- Closes a lift table's cylinder and the oil tank round it, and stops the ram at full height.
- Datum: the face that the piston meets; distances run outward.
- Cylinder: 40 mm bore, tapped M42 x 1.5, ending 16 mm out.
- Tank tube: 76 mm bore, 80 mm outside, ending 28 mm out; the cap clamps it and seals it with a 71 x 3 O-ring.
- Rod: 31.8 mm, hard chromed; 32 x 2.5 O-ring and a snap-in wiper, 32 x 40 x 4/6.
- Oil is filled here, through an M8 x 1 plug.
- Worst push from the piston: 37.7 kN, at 30 MPa.
- Exposed to dust and cutting oil. Quantity: 2,000 a year.

One turned piece can do the sealing, the clamping and the stopping. I make it from S355 bar in two set-ups and zinc it.

The nose screws into the cylinder, so the piston's push goes straight into the thread. Twelve millimetres of M42 take 37.7 kN at about 48 MPa in shear. The ring that the piston meets, 32 to 40 mm across, sees 83 MPa.

A 17 mm nose leaves 1 mm between the cylinder's end and the next shoulder. The cap therefore tightens on the tank, not on the cylinder. A 75.8 mm spigot with a groove carries the tank's O-ring.

The rod's O-ring sits behind the wiper, which keeps dust from it. The filler is drilled 31 mm off the axis and opens into the tank. Two 6 mm holes on the same radius take a pin spanner.

The model, in CadQuery:

```python
"""Cap."""

from math import radians, tan
import cadquery as cq

PORT_R = 31
TANK_D = 80
TANK_BORE = 76
TANK_GROOVE = (71.2, 4)
SPIGOT_D = TANK_BORE - 0.2
CAP_THREAD, CAP_NOSE, CAP_NECK, CAP_L, CAP_EDGE, CAP_GROOVE = 42, 17, 28, 39, 3, (36, 3.15, 25)
CAP_SPIGOT = [(CAP_THREAD - 2, 0), (CAP_THREAD, 1), (CAP_THREAD, CAP_NOSE), (SPIGOT_D - 2, CAP_NOSE), (SPIGOT_D, CAP_NOSE + 1), (SPIGOT_D, CAP_NECK)]
CAP_RELIEF = (CAP_THREAD - 2.4, 4, CAP_NOSE - 4)
ROD_D = 32
WIPER_H, WIPER_W, WIPER_LIP = 4, 4, 2  # a wiper's housing: its depth, its width, and the lip that keeps it in
POINT = tan(radians(31))  # a 118 degree drill's point, per mm of radius
SIDES = (-1, 1)
CAP_HOLES = [
    ((-PORT_R, 0, CAP_L), 7, 11, (8, 9)),  # filler, under a DIN 908 plug
    ((-PORT_R, 0, CAP_L), 4, CAP_L - CAP_NOSE + 1),
    *[((0, s * PORT_R, CAP_L), 6, 6) for s in SIDES],  # for a pin spanner
]


def turned(*profile):
    """A round piece about z, from its half section as diameter, z."""
    return (
        cq.Workplane("XZ")
        .polyline([(d / 2, z) for d, z in profile])
        .close()
        .revolve(360, (0, 0, 0), (0, 1, 0))
    )


def groove(floor, width, at, rim):
    """The ring of metal that a groove takes out between two diameters."""
    return cq.Workplane("XY", origin=(0, 0, at)).circle(max(floor, rim) / 2).circle(min(floor, rim) / 2).extrude(width)


def drilled(at, d, depth, thread=None):
    """The room that a drill and a tap leave, down from a point."""
    if thread:
        major, tapped = thread
        mouth = [(major, 0), (major, -tapped), (d, -tapped)]
    else:
        mouth = [(d, 0)]
    return turned((0, 0), *mouth, (d, -depth), (0, -depth - d / 2 * POINT)).translate(at)


def wiper_housing(d, top):
    """The room for a wiper on a rod of diameter d, from the face z = top inward."""
    lip = top - WIPER_LIP
    floor = lip - WIPER_W
    return turned((0, top), (d + WIPER_H, top), (d + WIPER_H, lip), (d + 2 * WIPER_H, lip), (d + 2 * WIPER_H, floor), (0, floor))


cap = (
    turned((ROD_D, 0), *CAP_SPIGOT, (TANK_D, CAP_NECK), (TANK_D, CAP_L - CAP_EDGE), (TANK_D - 2 * CAP_EDGE, CAP_L), (ROD_D, CAP_L))
    .cut(groove(*CAP_RELIEF, CAP_THREAD))
    .cut(groove(*TANK_GROOVE, CAP_NOSE + 3, TANK_D))
    .cut(groove(*CAP_GROOVE, ROD_D))
    .cut(wiper_housing(ROD_D, CAP_L))
)
for hole in CAP_HOLES:
    cap = cap.cut(drilled(*hole))

result = cap
```
